Each of our two positioner housings has a service opening in its rear wall, and it needs a door. Fitters open it to grease the bearing and reach the drives. Heights are from the turning axis, widths from the housing's middle.

- Opening: 520 mm wide, from 87 to 770 mm below the axis. The wall is flat and 700 mm wide.
- The wall has one M6 thread, 282 mm to one side and 215 mm below.
- On one housing a 12 mm cable leaves through the opening, 40 mm to that same side and 703 mm below. It stays connected when the door comes off.
- On that housing a motor also stands 22 mm behind the wall.

The only load is handling. Spatter and dust fly about. Make both doors alike; 40 a year.

With 22 mm behind the wall, a swinging door is out on one housing. This one lifts straight up off two weld-on lift-off hinges, and a single M6 wing screw holds it shut without tools.

It is a shallow tray of 2 mm S235, laser-cut and folded, 610 mm wide and 733 mm high. Rims on both sides and the top hold its outer face 20 mm off the wall, 2 mm clear of the motor. They stiffen the thin sheet and shed dust and spatter past the opening. The door overlaps the opening by 45 mm at each side and 25 mm at the top.

A notch 60 mm wide, centred on the cable, and 120 mm high runs up from the bottom edge. The cable passes through it, so the door lifts away over the cable without unplugging anything. The cable has 24 mm of room at each side and 22 mm above. A notch 220 mm wide and 335 mm high would leave 220 by 310 mm of the opening uncovered, about a fifth of it, and the cable needs far less. The small notch still leaves 60 by 95 mm uncovered on both housings, about 1.6% of the opening, and spatter and dust get in there. That is the price of one door for both.

The part in build123d (millimetres):

```python
"""Door of a positioner housing. Z runs up from the turning axis and Y across from the housing's middle; the wall's outer face lies at X = -440."""

import math
from functools import cache
from build123d import *

def tan(angle):
    return math.tan(math.radians(angle))


CLEAR = {3: 3.4, 4: 4.5, 5: 5.5, 6: 6.6, 8: 9, 10: 11, 12: 13.5, 16: 17.5, 20: 22, 24: 26}
STOCK_DEPTH = 440
DOOR_HALF, DOOR_Z, DOOR_RISE, DOOR_T = 305, (-795, -62), 20, 2
DOOR_SCREW = (-282, -215)
DOOR_NOTCH = (-70, -10, -675)  # its sides and top; the cable leaves at (-40, -703)
HIGH = (Align.CENTER, Align.CENTER, Align.MAX)
CUT = Mode.SUBTRACT


def seats(way, level, points=((0, 0),), frame=Location()):
    """Places on a face that looks along way ("+X" to "-Z") at that level; points give the other two coordinates."""
    k = "XYZ".index(way[1])
    normal = [(-1 if way[0] == "-" else 1) * (i == k) for i in range(3)]
    return [frame * Location(Plane((*p[:k], level, *p[k:]), (0, 1, 0) if k == 0 else (1, 0, 0), normal)) for p in points]


def lifted(places, height):
    return [place * Pos(0, 0, height) for place in places]


def drill(places, d, depth, above=0):
    with Locations(*lifted(places, above)):
        Cylinder(d / 2, depth + above, align=HIGH, mode=CUT)


def folded(flats, thickness, radius):
    """A bent plate from the outlines of its inner faces. Each flat bends from the first one with which it shares an edge; other edges that meet stay open for a weld."""
    flats = [[Vector(p) for p in flat] for flat in flats]
    middles = [sum(flat, Vector()) / len(flat) for flat in flats]
    heart = sum(middles, Vector()) / len(flats)
    normals = [(flat[1] - flat[0]).cross(flat[2] - flat[1]).normalized() for flat in flats]
    normals = [n if n.dot(middle - heart) > 0 else -n for n, middle in zip(normals, middles)]
    trimmed, bends = list(flats), {}
    for j in range(1, len(flats)):
        for i in range(j):
            shared = [p for p in flats[i] if any((p - q).length < 1e-6 for q in flats[j])]
            if len(shared) == 2:
                along, angle = (shared[1] - shared[0]).normalized(), normals[i].get_angle(normals[j])
                setback, lines = 0.5 if j in bends else radius * tan(angle / 2), []
                for k in (i, j):
                    inward = normals[k].cross(along)
                    inward = inward if inward.dot(middles[k] - shared[0]) > 0 else -inward
                    lines.append((shared[0] + inward * setback, inward))
                    trimmed[k] = trim(trimmed[k], *lines[-1])
                bends.setdefault(j, (i, along, angle, lines))
    solids = [Solid.extrude(Face(Wire.make_polygon(flat)), n * thickness) for flat, n in zip(trimmed, normals)]
    for j, (i, along, angle, lines) in bends.items():
        spans = [sorted((p - origin).dot(along) for p in trimmed[k] if abs((p - origin).dot(inward)) < 1e-6) for k, (origin, inward) in zip((i, j), lines)]
        a, b = (lines[0][0] + along * s for s in (max(s[0] for s in spans), min(s[-1] for s in spans)))
        edge = Face(Wire.make_polygon([a, b, b + normals[i] * thickness, a + normals[i] * thickness]))
        solids.append(Solid.revolve(edge, angle, Axis(a - normals[i] * radius, normals[i].cross(normals[j]))))
    return solids[0].fuse(*solids[1:]).clean()


def trim(points, origin, inward):
    out = []
    for a, b in zip(points, points[1:] + points[:1]):
        p, q = (a - origin).dot(inward), (b - origin).dot(inward)
        out += [a] * (p >= 0) + ([a + (b - a) * (p / (p - q))] if p * q < 0 else [])
    return out


@cache
def make_stock_door():
    left, right, notch = DOOR_NOTCH
    half, low, top, pan = DOOR_HALF - DOOR_T, DOOR_Z[0], DOOR_Z[1] - DOOR_T, DOOR_T - STOCK_DEPTH - DOOR_RISE
    points = [(half, low), (half, top), (-half, top), (-half, low), (left, low), (left, notch), (right, notch), (right, low)]
    rims = [[(pan, *a), (pan, *b), (-STOCK_DEPTH, *b), (-STOCK_DEPTH, *a)] for a, b in zip(points[:3], points[1:4])]
    with BuildPart() as part:
        add(folded([[(pan, *p) for p in points], *rims], DOOR_T, DOOR_T))
        drill(seats("+X", pan, [DOOR_SCREW]), CLEAR[6], DOOR_T)
    return part.part


result = make_stock_door()
```
